Above each phase's two fuses, a horizontal steel shelf has a window 46 mm across and 108 mm long, corners rounded to 16 mm. Close it, so that nothing falls onto live parts, yet let some warm air rise through. A technician takes the closure off to change a fuse.

Take the window's centre as origin, x across and y back. M4 threads are ready in the shelf at (0, -60) and (0, 60).

The space around is tight. A power supply's foot begins at x=-28.5. A rubber grommet 23 mm in diameter is centred at (20, 74). The shelf stays flat only from y=-68 back.

Openings must keep fingers out. The closure has to be earthed through its fixings. There are three in a unit, so 3,000 a year.

A flat plate is enough: 1.5 mm galvanised steel, laser cut, with its cut edges brushed and no bends. Bare zinc earths it through its two screws.

The outline is a long slot shape, 132 × 54 mm. Across the width it laps the window by 4 mm on each side and stays 1.5 mm from the supply's foot.

Square ends would run into the grommet. Ends rounded to 27 mm clear it by nearly 2 mm, and still lap the window's 16 mm corners by almost 4 mm. The length puts both 4.5 mm screw holes beyond the window with metal all round them.

The air rises through 84 round holes of 3.5 mm, six across and fourteen along at 6 mm pitch: about 800 mm² in all. They keep fingers out, and stop washers, nuts and headed screws from M3 up.

Seven slots of 30 × 4 mm would open as much and keep fingers out too, but an M4 washer, 9 mm across and 0.8 mm thick, could drop through them on edge onto live parts. Wire ends can still pass the round holes, so no wire may be trimmed above the plate.

The model, in build123d:

```python
"""Fuse hatch. Closes the partition over one phase's two tap fuses."""

from build123d import *

SIDES = (-1, 1)
UP = (0, 0, 1)
HANGING = (Align.CENTER, Align.CENTER, Align.MAX)
CLEAR = {2.5: 2.9, 3: 3.4, 4: 4.5, 5: 5.5, 6: 6.6, 8: 8.4, 10: 11, 12: 13.5}
T = 1.5  # sheet; its cut edges are brushed, and drawn square
HATCH_L, HATCH_W, HATCH_SCREW_Y = 132, 54, 60
HATCH_VENT_D, HATCH_VENT_PITCH, HATCH_VENTS = 3.5, 6, (6, 14)  # let bleed air rise past the supplies, but no washer fall, even on edge


def at(x=0, y=0, z=0, way=UP):
    """A place whose z axis points along way."""
    return Location(Plane((x, y, z), x_dir=(0, 1, 0) if way[0] else (1, 0, 0), z_dir=way))


def pierce(places, d, depth=T):
    """Holes from the face at each place into the metal."""
    with Locations(*places):
        Cylinder(d / 2, depth, align=HANGING, mode=Mode.SUBTRACT)


with BuildPart() as hatch:
    with BuildSketch():
        SlotOverall(HATCH_L, HATCH_W, rotation=90)
        with GridLocations(HATCH_VENT_PITCH, HATCH_VENT_PITCH, *HATCH_VENTS):
            Circle(HATCH_VENT_D / 2, mode=Mode.SUBTRACT)
    extrude(amount=T)
    pierce([at(0, s * HATCH_SCREW_Y, T) for s in SIDES], CLEAR[4])

result = hatch.part
```
